- Takes the drive from a gear into one half of a pool robot's scrubbing roller, and carries a small corner brush at its outer end.
- Datum: outer end of the roller's core; plus is outward.
- Core: PVC profile with a 10.3 mm square bore. It may be cross-drilled. Another pin fills the bore from 61.3 mm inside.
- Gear: moulded, from 0 to 35 mm, running in the arm's bearings. Its bore follows the shaft.
- Corner brush: moulded rubber, seated from 35 mm, with its hub's end at 49 mm. It is changed when worn, with a hand tool, from outside. Its bore also follows the shaft.
- Torque: 0.8 Nm running, 4.75 Nm if the roller jams; 68 rpm both ways.
- Permanently in chlorinated or salt water.
- 12,000 a year.

Three pieces must turn with this shaft, and one of them already has a square bore. A 10 mm square bar drives all three without keys or flats, so the shaft is sawn bar with two drilling jobs and no turning. In 316 it lives in pool water.

At the core's end the jam torque gives 4,750 / (0.208 x 10³) = 23 MPa of shear, far below what the steel takes.

It is 110 mm long. 61 mm lie in the core, which spreads the torque along the soft PVC and stops 0.3 mm short of the other pin. The other 49 mm pass through gear and brush and end flush with the brush's hub. A 4 mm cross hole 28 mm inside the core takes a 3 mm pin that keeps the shaft from sliding out. The square carries the torque, and the hole is wide to leave it that job: the bar turns 1.8° in its 10.3 mm bore before it bears, and in a 3 mm hole the pin, tight in the bar and in the core's 3.1 mm holes, would take the torque first and wear those holes in the PVC. With 4 mm, only the core grips the pin. It is a spring pin, up to 3.5 mm thick where nothing closes it, so it has at least (4 - 3.5) / 2 = 0.25 mm of room each side in the bar, where the turn needs 5 x sin 1.8° = 0.16 mm. Lengthwise the shaft gains up to (4 - 3.1) / 2 = 0.45 mm of play, more than its 0.3 mm from the other pin; with the brush on, the washer bears through brush and gear on the core's end, and keeps the shaft from sliding in. The outer end is tapped M5, 13 mm deep, so one screw and a washer release the worn brush.

The part in build123d (millimetres):

```python
"""Roller shaft, along z. The outer end of the roller's core, the brief's datum, lies at z = 256; plus z is outward."""

import math
from build123d import *

DRAFT = 0.6
SHAFT_SQUARE = 10
SHAFT_ROOT = 195
SHAFT_END = 305
SHAFT_TAPPED, SHAFT_DRILLED, CROSS_HOLE_D, CROSS_PIN_AT = 13, 16, 4, 228  # the hole clears its 3 mm spring pin, so that the square carries the torque


def tan(angle):
    return math.tan(math.radians(angle))


def outline(points, grow=0, z=0):
    """A closed polygon through (x, y) or (x, y, corner radius), grown outward by grow."""
    if sum(a[0] * b[1] - a[1] * b[0] for a, b in zip(points, points[1:] + points[:1])) < 0:
        points = points[::-1]
    spots, edges, ends = [Vector(p[0], p[1], z) for p in points], [], []
    for k, p in enumerate(spots):
        a, b = (p - spots[k - 1]).normalized(), (spots[(k + 1) % len(spots)] - p).normalized()
        turn = math.atan2(a.cross(b).Z, a.dot(b))
        out = (a + b).normalized().cross(Vector(0, 0, 1))
        p += out * grow / math.cos(turn / 2)
        r = max(points[k][2] + grow * math.copysign(1, turn), 0.3) if points[k][2:] and points[k][2] else 0
        reach = r * abs(math.tan(turn / 2))
        ends.append((p - a * reach, p - out * math.copysign(r / math.cos(turn / 2) - r, turn) if r else None, p + b * reach))
    for corner, following in zip(ends, ends[1:] + ends[:1]):
        if corner[1] is not None:
            edges.append(Edge.make_three_point_arc(*corner))
        edges.append(Edge.make_line(corner[2], following[0]))
    return Wire(edges)


def turned(points, at=(0, 0)):
    """A profile (r, z) turned about an upright axis."""
    return Solid.revolve(Plane.XZ * Face(outline(points)), 360, Axis.Z).moved(Location((*at, 0)))


def peg(d, z0, z1, at=(0, 0), draft=DRAFT):
    """A round boss or core pin, d across at its root z0."""
    return turned([(0, z0), (d / 2, z0), (d / 2 - abs(z1 - z0) * tan(draft), z1), (0, z1)], at)


def bore(d, z0, z1, at=(0, 0)):
    return peg(d, z0, z1, at, 0)


def drilled(d, mouth, end, point=118):
    return turned([(0, mouth), (d / 2, mouth), (d / 2, end), (0, end + math.copysign(d / 2 / tan(point / 2), end - mouth))])


def cut(*tools):
    for tool in tools:
        add(tool, mode=Mode.SUBTRACT)


with BuildPart() as shaft:
    with BuildSketch(Plane.XY.offset(SHAFT_ROOT)):
        Rectangle(SHAFT_SQUARE, SHAFT_SQUARE)
    extrude(amount=SHAFT_END - SHAFT_ROOT)
    cut(bore(5, SHAFT_END, SHAFT_END - SHAFT_TAPPED), drilled(4.2, SHAFT_END, SHAFT_END - SHAFT_DRILLED))
    cut(Plane.YZ * bore(CROSS_HOLE_D, -SHAFT_SQUARE, SHAFT_SQUARE, (0, CROSS_PIN_AT)))

result = shaft.part
```
